Please design the piece that closes the lower end of a robot arm's hollow pivot and turns with it. Take the pivot's end face as z = 0.

The pivot is 24.5 mm across there, with a 19 x 9 mm way for sixteen wires, long side along x, and two M3 bolts at (0, ±9). A wave washer round it, 29.6 mm outside, pushes down on your piece with 45 N. The fixed lid ends at z = 0 too, with a 34 mm opening. A motor's flank stands 22.5 mm from the axis.

If somebody lifts the robot by its arm, the 0.75 kg base must hang from this piece, even if the bearings slip in their seat. In normal running nothing may rub. The wires need tying about 11 mm down, so that twist does not reach the plugs. 200 a year, indoors.

Three jobs share one disc: seat for the washer, catch for the base, anchor for the wires.

The rim is 38 mm across, 4 mm more than the lid's opening, so it cannot pull through. Its upper edge is bevelled by 3.5 mm at 45°. That leaves a 31 mm flat for the washer and 1.5 mm of height between rim and lid. The base's weight, 0.75 x 9.81 = 7.4 N, is small for a 5 mm thick disc.

A tongue, 2.8 mm thick and 8 mm wide, hangs 9.5 mm below the disc, flush with the end of the wires' way, so the wires lie straight against it. It flares to 9.7 mm at its tip, which keeps the cable tie on.

I print it solid in PETG with the washer's seat on the bed and the tongue up. The bevel then grows outward at 45° and needs no support.

The part in CadQuery (millimetres):

```python
"""Spindle cap. Holds the wave washer; its rim runs clear under the lid and keeps a lifted turret in it; the turret's wires are tied to its tongue."""

import cadquery as cq

M3_CLEAR = 3.4
YAW_BEARING = (25, 37, 7, 28.8, 33.2)  # 6805
WAVE_H = 1.5
TUB_H = 66
PEDESTAL_Z = 85
YAW_BEARING_Z = (PEDESTAL_Z - YAW_BEARING[2], TUB_H + 1.5)  # both in one seat, the lower on its lip
WAY, WAY_R = (19, 9), 1.5  # the wires' way down the spindle, which a six-way plug passes
CAP_D = 31
CAP_T = 5
CAP_Z = YAW_BEARING_Z[1] - WAVE_H
CAP_RIM_D = 38  # wider than the lip of the yaw bearings' seat
CAP_SCREWS = [(0, -9), (0, 9)]
TIE_D = 8.6
TIE_FLAT = 1.5
TIE_Z = 55
TIE_X = WAY[0] / 2 - TIE_FLAT

wire_way = cq.Workplane("XY").rect(*WAY).extrude(-CAP_T).edges("|Z").fillet(WAY_R)

tongue = CAP_Z - TIE_Z + 1.5
tie = (
    cq.Workplane("YZ", origin=(TIE_X, 0, 0))
    .polyline([
        (0, 0),
        (TIE_D / 2, 0),
        (TIE_D / 2, -tongue),
        (TIE_D / 2 + 0.8, -tongue - 1),
        (TIE_D / 2 + 0.8, -tongue - 2),
        (0, -tongue - 2),
    ])
    .close()
    .revolve(360, (0, 0), (0, 1))
)
tie_flat = cq.Workplane("XY", origin=(0, -TIE_D, -CAP_T - tongue)).box(
    TIE_X + TIE_FLAT, 2 * TIE_D, tongue, centered=False
)

cap = (
    cq.Workplane("XY")
    .circle(CAP_RIM_D / 2)
    .extrude(-CAP_T)
    .faces(">Z")
    .edges()
    .chamfer((CAP_RIM_D - CAP_D) / 2)
    .union(tie)
    .cut(wire_way)
    .cut(tie_flat)
    .cut(cq.Workplane("XY").pushPoints(CAP_SCREWS).circle(M3_CLEAR / 2).extrude(-CAP_T))
)

result = cap
```
